- Keeps the copper of a 72 V motor winding off the steel of one stator slot.
- Slot, measured from the motor's axis: flat floor at 33 mm, 11.5 mm wide; straight walls closing to 6.1 mm wide at 23 mm; then tooth tips sloping in to a 2.4 mm opening at 22 mm. Corners have 1 mm radii.
- The stack is 50 mm long, with a 1.6 mm plastic insulator of the same slot shape on each end.
- Goes in lengthwise before winding. A needle then lays wire through the opening, which must stay free.
- Winding near 100 °C, class F insulation; varnished afterwards.
- Every 0.1 mm of thickness is lost to copper.
- 240,000 a year.

At 72 V the film needs little thickness for voltage. What it must survive is wire pulled against stamped edges, in a slot where copper wants the room. I choose 0.25 mm of class F laminate: PET film between two resin-filled polyester fleeces, which also soak up the varnish.

It is folded lengthwise and cut off, so it needs no mould. One piece covers the floor and both walls, then turns in under the tooth tips and stops at the edge of the opening. The tips are therefore insulated as well, and the needle's way stays clear. The bends follow the slot's 1 mm corners, so the film lies flat against the steel.

The length is 53.2 mm, the stack plus both insulators. That carries the film 1.6 mm past the steel at each end, where bare corners would otherwise face the coil.

CAD program (CadQuery, mm):

```python
"""Slot liner. Covers the slot's floor and walls, and with its lips the tooth tips up to the opening"""

from math import cos, hypot, radians, tan
import cadquery as cq

SLOTS, SHEET, SHEETS = 12, 0.5, 100
STACK_L = SHEET * SHEETS
TOOTH_W = 6
SLOT_PITCH = 360 / SLOTS
SLOT_OPENING, SLOT_LIP, SLOT_TOP, SLOT_BOTTOM, SLOT_R = 2.4, 22, 23, 33, 1
LINER_T = 0.25
INSULATOR_T = 1.6
LINER_L = STACK_L + 2 * INSULATOR_T


def slot_half_width(x):
    """Half the slot's width at x from the axis, between two parallel teeth."""
    half = radians(SLOT_PITCH / 2)
    return x * tan(half) - TOOTH_W / 2 / cos(half)


def under_tip(y, cover=0):
    """The point at y from the slot's middle on the underside of a tooth tip, or on a film of thickness cover that lies on it."""
    slope = (SLOT_TOP - SLOT_LIP) / (slot_half_width(SLOT_TOP) - SLOT_OPENING / 2)
    return SLOT_LIP + (y - SLOT_OPENING / 2) * slope + cover * hypot(1, slope), y


def folded_film(corners, thickness):
    """The corners run along the film's outside, from its middle to one edge."""
    outside = [cq.Vector(x, -y) for x, y in reversed(corners)] + [cq.Vector(x, y) for x, y in corners]
    normals = [cq.Vector(0, 0, 1).cross((b - a).normalized()) for a, b in zip(outside, outside[1:])]
    inside = [
        p + (m + n) * (thickness / (1 + m.dot(n)))
        for p, m, n in zip(outside, normals[:1] + normals, normals + normals[-1:])
    ]
    film = cq.Workplane("XY").polyline(outside + inside[::-1]).close().extrude(LINER_L)

    # inside bends first: the outer rounds reach past the sharp inside corners
    for points, radius in ((inside, SLOT_R - thickness), (outside, SLOT_R)):
        for p in points[1:-1]:
            bend = cq.selectors.NearestToPointSelector((p.x, p.y, LINER_L / 2))
            film = film.edges(bend).fillet(radius)
    return film


wall = [(x, slot_half_width(x)) for x in (SLOT_BOTTOM, SLOT_TOP)]

result = folded_film([*wall, under_tip((SLOT_OPENING + LINER_T) / 2)], LINER_T)
```
